- Turns an egg by its blunt end, straight from a stepper's shaft.
- Datum: the motor's front face, along the shaft.
- Shaft: 5 mm, ending at 24; a flat leaves 4.5 mm from 9 to the end. A wall in front of the motor reaches to 6.
- Egg: its pole lies at 25. The end is half an ellipsoid, 22.5 mm in radius and 27.5 long.
- A silicone O-ring, 12 x 2.5 mm, touches the shell; its middle plane lies at 25.4. It must stay in place when the egg is taken out.
- Leave the shell free for the pen beyond 30, and stay within 30 mm across.
- Load: 8 N of thrust toward the motor; 4 N mm of drag.
- The printers take rigid filament only.
- 100 a year, used indoors.

Thrust and torque both go into the shaft. The bore is round for its first 1.5 mm and D-shaped from there, so the cup is keyed by the flat and stops on the flat's step. It can't creep toward the wall, which it clears by 1.5 mm.

An M3 set screw in a captive nut holds it on. They sit in the cone, 13 mm from the neck's end, where 3.6 mm of plastic backs the nut. In the 14 mm neck only 1.8 mm would be left. The nut drops in from the hollow, inside the O-ring.

A rigid print could carry the drag, at 0.2 x 8 N x 7 mm = 11 N mm, but it would meet an uneven shell at a few points only. So the O-ring does the driving: 0.5 x 8 N x 7 mm = 28 N mm. It snaps behind a 0.35 mm lip. The hollow clears the shell by 0.6 mm along the axis, which is 0.5 mm square to the shell at the rim, so that only the ring touches.

The cup is printed solid in PETG, standing on its neck, which puts bore and ring seat on one upright axis.

The model, in OpenSCAD:

```openscad
// Drive cup. Z runs along the shaft toward the egg, from the neck's end, which lies 7.5 mm in front of the motor's face.
//
// Constants ending in _X count the same way from the plotter's origin, where the motor's face lies at -50.5.

$fn = 96;
eps = 0.01;

LEAD_IN = 0.5;
SHAFT_D = 5;
SHAFT_L = 24;
SHAFT_FLAT = 2;
FLAT_L = 15;
M3_CLEAR = 3.4;
STAND_X = -44.5;
STAND_T = 6;
THIN_NUT_M3 = [3, 5.5, 1.5];
NUT_PLAY = 0.3;
EGG_X = 2;
EGG_R = 22.5;
EGG_BLUNT = 27.5;
CUP_D = 24;
CUP_NECK_D = 14;
CUP_LIP = 1.5;
// the printer takes no soft filament, so the cup is rigid and the egg lies on an O-ring
SEAT_RING_D = 12;
SEAT_CORD = 2.5;
SEAT_LIP = 0.35;
// the ring's middle beyond the egg's pole, and the air between cup and shell, along the axis
SEAT_RING_Z = 0.4;
CUP_GAP = 0.6;
DRIVE_CUP_X = -43;
DRIVE_CUP_L = 20.5;
DRIVE_NECK_L = 9.5;
DRIVE_POLE = EGG_X - EGG_BLUNT - DRIVE_CUP_X;
DRIVE_STEP = STAND_X - STAND_T + SHAFT_L - FLAT_L - DRIVE_CUP_X;  // where the shaft's flat begins
CUP_SCREW_Z = 13;
CUP_NUT_R = 3.1;
CUP_NUT_ROOM = 2.1;  // for an ISO 4035 M3 nut, which is up to 1.8 high
HUB_BORE_D = 5.2;

// The cutter for a hole with a lead-in at its mouth.
module bore(d, depth) {
    translate([0, 0, -eps]) {
        cylinder(d = d, h = depth + eps);
        cylinder(r1 = d / 2 + LEAD_IN + eps, r2 = d / 2, h = LEAD_IN + eps);
    }
}

// A shaft's section with its flat toward -Y.
module d_section(d, flat) {
    difference() {
        circle(d = d);
        translate([-d, -flat - d]) square([2 * d, d]);
    }
}

// A captive nut's outline, with its way out along +X.
module nut_slot(nut, reach) {
    width = nut[1] + NUT_PLAY;
    circle(r = width / 2 / cos(30), $fn = 6);
    translate([0, -width / 2]) square([reach, width]);
}

// A cup on Z, neck down, whose hollow follows an egg with its pole at that height. The O-ring snaps in behind a lip.
module make_cup(length, neck, pole, egg_half) {
    ring = SEAT_RING_D / 2 + SEAT_CORD;
    ring_z = pole + SEAT_RING_Z;
    floor_z = ring_z - SEAT_CORD / 2;
    lip = ring_z + SEAT_CORD / 2 * tan(45 / 2);
    rotate_extrude()
        difference() {
            polygon([
                [0, 0], [CUP_NECK_D / 2, 0], [CUP_NECK_D / 2, neck],
                [CUP_D / 2, length - CUP_LIP], [CUP_D / 2, length], [0, length]
            ]);
            translate([0, pole - CUP_GAP + egg_half])
                scale([1, egg_half / EGG_R])
                    circle(r = EGG_R, $fn = 360);
            polygon([
                [-eps, floor_z], [ring, floor_z], [ring, lip],
                [ring - SEAT_LIP, lip + SEAT_LIP],
                [ring - SEAT_LIP, length + eps], [-eps, length + eps]
            ]);
        }
}

difference() {
    make_cup(DRIVE_CUP_L, DRIVE_NECK_L, DRIVE_POLE, EGG_BLUNT);
    // NEMA 17 shaft: its flat keys the cup, which stops on the flat's step; an M3 set screw in a captive nut holds it there
    bore(HUB_BORE_D, DRIVE_STEP);
    translate([0, 0, -eps])
        linear_extrude(DRIVE_CUP_L + 2 * eps)
            d_section(HUB_BORE_D, SHAFT_FLAT + (HUB_BORE_D - SHAFT_D) / 2);
    translate([0, 0, CUP_SCREW_Z])
        rotate([90, 0, 0])
            cylinder(d = M3_CLEAR, h = CUP_NECK_D);
    // the nut drops in from the hollow, inside the O-ring
    translate([0, -CUP_NUT_R, CUP_SCREW_Z])
        rotate([90, 0, 0])
            linear_extrude(CUP_NUT_ROOM)
                rotate(90)
                    nut_slot(THIN_NUT_M3, DRIVE_CUP_L - CUP_SCREW_Z);
}
```
